Each wheel servo of a small robot hangs from the upper deck and would twist when somebody leans on the robot. This part ties the servo's lower edge to the lower deck.

Origin on the deck's top face, at the servo's inner face, midway between its screws; x toward the robot's middle, z up, mm.
- Servo: two M2 holes at y = ±8, z = 6.5. A panel on the same face stands 2 proud, and its lower edge is at z = 10.2.
- Deck: two M3 screws from below at (10, ±5). The deck has the slots for adjustment, so this part needs none.
- The deck is free along x as far as the robot's middle, at 40.
- Load: the servo pulls outward (−x) with 48 N at screw height.
- The M3 screws must go in with no hand on the other side.

Indoor use. 2,000 a year.

A single right-angle bend joins the two faces, so I cut a 23 mm wide strip of 1 mm DC01 and fold it once.

The panel on the servo limits the height. At 9.7 mm the upright leg stays 0.5 mm below it and still has 2 mm of metal above the 2.4 mm screw holes. The flat leg is 15 mm long, which leaves 5 mm beyond the M3 screws.

The pull acts 6.5 mm above the deck: 48 x 6.5 = 312 N·mm at the bend. Over 23 x 1 mm that is about 81 MPa, low enough for mild steel, so a stronger grade would add nothing.

Clinch nuts in 4.2 mm holes hold themselves while the deck screws go in from below. Those holes stay masked during powder coating. Corners are rounded by 2 mm and the part is tumbled.

The part in FreeCAD (millimetres):

```python
"""Servo foot. It stands on the lower deck, with its back at x = 0 on the servo's inner face"""

import math

import FreeCAD as App
import Part
from FreeCAD import Vector

SHEET = 1
GRID = 10
M2_HOLE = 2.4
TYRE_D = 70
AXLE_Z = TYRE_D / 2
DECK_POST = 40
UPPER_Z = AXLE_Z + DECK_POST / 2  # undersides
LOWER_Z = UPPER_Z - DECK_POST - SHEET
CARRIER_Z = LOWER_Z + SHEET
SERVO_HOLES_X = (4, 12, 20, 28)
SERVO_HOLES_Y = 13.5
SERVO_SCREWS_X = SERVO_HOLES_X[1::2]
BRACKET_BEND_R = 1
CLINCH_HOLE = 4.2
FOOT_Y = -sum(SERVO_SCREWS_X) / 2
FOOT_W = 23  # in y
FOOT_REACH = 15  # from the servo's face
FOOT_H = 9.7
FOOT_NUTS = [(GRID, s * GRID / 2) for s in (-1, 1)]


def angle_section(reach, height):
    """A bent strip about its outer corner, with its legs along +x and +z."""
    bend = BRACKET_BEND_R + SHEET  # outer radius, and the bend's centre in x and z
    outer_mid = bend - bend * math.sqrt(0.5)
    inner_mid = bend - BRACKET_BEND_R * math.sqrt(0.5)
    outer_start, outer_end = Vector(0, 0, bend), Vector(bend, 0, 0)
    inner_start, inner_end = Vector(bend, 0, SHEET), Vector(SHEET, 0, bend)
    edges = [
        Part.Arc(outer_start, Vector(outer_mid, 0, outer_mid), outer_end).toShape(),
        Part.LineSegment(outer_end, Vector(reach, 0, 0)).toShape(),
        Part.LineSegment(Vector(reach, 0, 0), Vector(reach, 0, SHEET)).toShape(),
        Part.LineSegment(Vector(reach, 0, SHEET), inner_start).toShape(),
        Part.Arc(inner_start, Vector(inner_mid, 0, inner_mid), inner_end).toShape(),
        Part.LineSegment(inner_end, Vector(SHEET, 0, height)).toShape(),
        Part.LineSegment(Vector(SHEET, 0, height), Vector(0, 0, height)).toShape(),
        Part.LineSegment(Vector(0, 0, height), outer_start).toShape(),
    ]
    return Part.Face(Part.Wire(edges))


FOOT_HOLES = [(-x - FOOT_Y, AXLE_Z - SERVO_HOLES_Y - CARRIER_Z) for x in SERVO_SCREWS_X]  # y, z

section = angle_section(FOOT_REACH, FOOT_H)
section.translate(Vector(0, -FOOT_W / 2, 0))
foot = section.extrude(Vector(0, FOOT_W, 0))
corners = [e for e in foot.Edges if isinstance(e.Curve, Part.Line) and abs(e.Length - SHEET) < 0.01]
foot = foot.makeFillet(2 * SHEET, corners)
for y, z in FOOT_HOLES:
    foot = foot.cut(Part.makeCylinder(M2_HOLE / 2, SHEET, Vector(0, y, z), Vector(1, 0, 0)))
for x, y in FOOT_NUTS:
    foot = foot.cut(Part.makeCylinder(CLINCH_HOLE / 2, SHEET, Vector(x, y, 0)))

result = foot
Part.show(result)
```
